Behind a machine's control console stand tanks and pumps full of liquid silicone, with water lines beside them. A wall must keep leaks out of the electrics and carry the electrical plate.

Requirements, with x from the centreline and z from the floor, in mm:
- Console outside: x ±750, z 120 to 1,200, with a skin 1.5 thick at sides and top. The wall is welded to this skin and to posts at x ±690 to ±750.
- The electrical plate weighs about 55 kg, centred 60 in front of the wall. Its four M8 studs sit at x ±570, z 320 and 1,000.
- Cables pass at x 380, -20 and -420, z 235, in grommets for 52 mm holes.
- An M6 earth screw goes at x 520, z 215.
- Quantity: 40 a year.

A single flat sheet separates the two spaces best, because it has no seams of its own. It is 2 mm S235, laser-cut to 1,497 x 1,078.5 mm. That fills the console up to the inside of its 1.5 mm skin and reaches down to its lower edge.

The plate's weight pulls on the upper studs with only 55 x 9.81 x 60/680 = 48 N in all. The studs lie 120 mm from the posts, so the thin sheet is well held there. Their holes are 9 mm.

The only large openings are the three 52 mm cable holes. The grommets fill their edges but leave bores of 45 mm, through which spray from a burst hose could reach the electrics. Each bore must therefore be packed round its cables with sealing putty once they are laid. The earth screw has a 6.6 mm hole. The wall is welded in and coated with the cabinet. A 20 mm circle round the earth hole is masked on the console side, so that the earth lug bears on bare steel.

The model, in CadQuery:

```python
"""Partition. Keeps the liquids from the electrics.

Drawn lying flat: y is the height above the floor, and z = 0 is the face toward the tanks.
"""

import cadquery as cq

BOTH = (-1, 1)
CLEAR = {3: 3.4, 4: 4.5, 5: 5.5, 6: 6.6, 8: 9, 10: 11, 12: 13.5}
WIDTH = 1500
BASE_Z = 120
WALL_T = 2
SKIN_T = 1.5
CABLE_HOLE_D = 52
WALL_HOLES_X, WALL_HOLE_Z = (380, -20, -420), 235  # arm, pump and sensor cables
CONSOLE_Z = 1200
PLATE_Z = 660
PLATE_STUDS = [(s * 570, t * 340) for s in BOTH for t in BOTH]
CABINET_EARTH = (520, 215)

wall = (
    cq.Workplane("XY", origin=(0, BASE_Z, 0))
    .box(WIDTH - 2 * SKIN_T, CONSOLE_Z - SKIN_T - BASE_Z, WALL_T, centered=(True, False, False))
    .faces(">Z")
    .workplane(origin=(0, 0, WALL_T))
    .pushPoints([(x, WALL_HOLE_Z) for x in WALL_HOLES_X])
    .hole(CABLE_HOLE_D)
    .faces(">Z")
    .workplane(origin=(0, PLATE_Z, WALL_T))
    .pushPoints(PLATE_STUDS)
    .hole(CLEAR[8])
    .faces(">Z")
    .workplane(origin=(0, 0, WALL_T))
    .pushPoints([CABINET_EARTH])
    .hole(CLEAR[6])
)

result = wall
```
